- This is the rear bumper of a 0.5 kg sumo robot; it also holds the plate that keeps the batteries in.
- Datum: centre of the base plate's rear edge, on its top face; y to the rear, z up. The base is 72 mm wide there.
- From the base: a 2 mm dowel at (0, -4.75), standing 4 mm high, and two M2.5 screws at (±5.5, -4.75), reaching 4.5 mm up. Their heads below act as tail skids.
- Motor mounts: x = ±24 to ±36, rear faces at y = -3.
- Motors end at y = -10. A cap above them has a slot 19 mm wide, open to the rear from y = -8.
- Lower battery: rests at z = 21.
- Retaining plate: 1 mm sheet against y = -2, 60 mm wide, its lower edge at z = 5, with M2.5 screws at x = 0, z = 8 and 18.
- Gauge: nothing beyond y = 1.2.
- Load: 6 N from behind, anywhere along the base's width.
- Quantity: one a year.

Threads are needed from below and from behind, and the height changes from bumper to battery seat. For one piece that means milling from 6061-T6 bar, in three set-ups (from above, below and behind), then anodising.

The bar is 72 mm long, 4 mm high and 2.8 mm thick, which leaves 0.2 mm to the motor mounts. A tongue 18 mm wide and 5.5 mm thick rises 21 mm in the middle, supports the lower battery and takes both plate screws.

The worst push is 6 N at the bar's end. From there to the 3.5 mm root radius is 23.5 mm, so the stress is 6 x 23.5 / 5.2 = 27 MPa, far below yield.

The blind holes from below are threaded 7 mm deep, more than the screws reach. The dowel's hole is 2.05 mm, an easy fit.

CAD program (FreeCAD, mm):

```python
"""Crossbar. The rear bumper; its tongue carries the rear plate."""

import FreeCAD as App
import Part
from FreeCAD import Vector

SIDES = (-1, 1)
M1_6, M2, M2_5, M3 = 1.6, 2, 2.5, 3
PITCH = {M1_6: 0.35, M2: 0.4, M2_5: 0.45, M3: 0.5}
THREAD_DEPTH, DRILL_DEPTH = 7, 8.5  # blind M2.5 holes
DOWEL_HOLE = 2.05
DOWEL_DEPTH = 4.5
WIDTH = 98
TYRE_W = 12
TYRE_X = WIDTH / 2 - TYRE_W
WAIST_HALF = TYRE_X - 1  # the frame between the wheels
BASE_Z, BASE_T = 2, 2
BASE_TOP = BASE_Z + BASE_T
BASE_REAR_Y = 16
CAP_Z, CAP_T = 22, 3
CAP_TOP = CAP_Z + CAP_T
BAR_H, BAR_T, BAR_ROOT_R = 4, 2.8, 3.5
TONGUE_W, TONGUE_H, TONGUE_Y, REAR_Y = 18, CAP_TOP - BASE_TOP, 8.5, 14
BAR_DOWEL = (0, (TONGUE_Y + REAR_Y) / 2)
BAR_SCREWS = [(s * 5.5, BAR_DOWEL[1]) for s in SIDES]  # their heads are the tail skids, and catch the robot at 5.5 degrees (less as the tyres sag) if it rears
REAR_SCREW_Z = (12, 22)


def both_sides(half):
    """The closed outline of a symmetric piece, from the corners of its +x half."""
    return half + [(-x, y) for x, y in reversed(half)]


def tapped(size, position, thread=THREAD_DEPTH, drilled=DRILL_DEPTH):
    return [
        Part.makeCylinder(size / 2, thread, position),
        Part.makeCylinder((size - PITCH[size]) / 2, drilled, position),
    ]


def dowel_hole(position):
    return Part.makeCylinder(DOWEL_HOLE / 2, DOWEL_DEPTH, position)


def crossbar_plan():
    """The back face lies at y = 0."""
    front = TONGUE_Y - BASE_REAR_Y
    outline = both_sides([(TONGUE_W / 2, front), (TONGUE_W / 2, -BAR_T), (WAIST_HALF, -BAR_T), (WAIST_HALF, 0)])
    points = [Vector(x, y, 0) for x, y in outline]
    return Part.Face(Part.makePolygon(points + points[:1]))


bar = crossbar_plan().extrude(Vector(0, 0, BAR_H))
roots = [
    e for e in bar.Edges
    if abs(abs(e.CenterOfMass.x) - TONGUE_W / 2) < 1e-4 and abs(e.CenterOfMass.y + BAR_T) < 1e-4
]
bar = bar.makeFillet(BAR_ROOT_R, roots)

tongue = Part.makeBox(
    TONGUE_W, REAR_Y - TONGUE_Y, TONGUE_H,
    Vector(-TONGUE_W / 2, TONGUE_Y - BASE_REAR_Y, 0),
)
bar = bar.fuse(tongue).removeSplitter()

holes = []
for x, y in BAR_SCREWS:
    holes += tapped(M2_5, Vector(x, y - BASE_REAR_Y, 0))
holes.append(dowel_hole(Vector(0, BAR_DOWEL[1] - BASE_REAR_Y, 0)))
for z in REAR_SCREW_Z:
    holes.append(Part.makeCylinder(M2_5 / 2, BASE_REAR_Y, Vector(0, 0, z - BASE_TOP), Vector(0, -1, 0)))

for hole in holes:
    bar = bar.cut(hole)

result = bar.removeSplitter()
Part.show(result)
```
